An air cylinder slows its load when a sleeve on the rod plugs a seal ahead of the piston and traps the air. This is that sleeve.

Datum: the piston's front face, on which it bears. It slides on a 14.97 mm stem and must reach a shoulder of the 20 mm rod exactly 80 mm ahead. The assembly is clamped along the axis with 21 kN.

It enters the seal at up to 3 m/s. The seal is a soft lip of 23.5 mm free bore, which can stretch by 0.5 mm or so, backed by a steel land of 25 mm bore. Braking should begin as early as the length allows, yet the lip must not be cut or turned over. Trapped air reaches 3.3 MPa. The lip rubs on it at every stroke, two shifts a day. We make 600 cylinders a year, one sleeve in each.

The outside diameter has to lie between lip and land. 24 mm stretches the lip by 0.5 mm and leaves 0.5 mm a side to the land, so steel never meets steel. It is machined to 23.92 mm, and the hard chrome brings it to size.

C45 is turned, reamed to 15 mm for a close slide on the stem, and ground. The chrome is there for the lip, which would wear on bare steel.

The last 6 mm taper to 21 mm. The tip thus enters the relaxed lip with room to spare and opens it gradually. A longer taper would delay the braking.

The clamp load passes through the whole sleeve: 21 kN on 273 mm² is 77 MPa. At the rod's shoulder only 111 mm² touch, which gives 190 MPa. Chamfers of 0.5 mm at both ends of the bore ease it onto the stem and clear the corner at the shoulder.

The part in CadQuery (millimetres):

```python
"""Front cushion ring."""

import cadquery as cq

CHROMED = 0.08  # f8 once 25 microns of chrome are on
LEAD, SMALL_LEAD = 0.5, 0.3
STEM_D = 15
RING_D, RING_L, RING_TIP_D, RING_TAPER_L = 24, 80, 21, 6


def half_section(*corners):
    """The sketch of a body of revolution about z, from its corners as (diameter, z)."""
    return cq.Workplane("XZ").polyline([(d / 2, z) for d, z in corners]).close()


def cushion_ring_section():
    """A cushion ring from the face that meets the piston to its tapered tip."""
    d = RING_D - CHROMED
    return half_section((0, 0), (d - 2 * SMALL_LEAD, 0), (d, SMALL_LEAD), (d, RING_L - RING_TAPER_L), (RING_TIP_D, RING_L), (0, RING_L))


ring = (
    cushion_ring_section()
    .revolve(360, (0, 0, 0), (0, 1, 0))
    .faces(">Z")
    .workplane(origin=(0, 0, RING_L))
    .hole(STEM_D)
    .edges("%CIRCLE")
    .edges(cq.selectors.RadiusNthSelector(0))
    .chamfer(LEAD)
)

result = ring
```
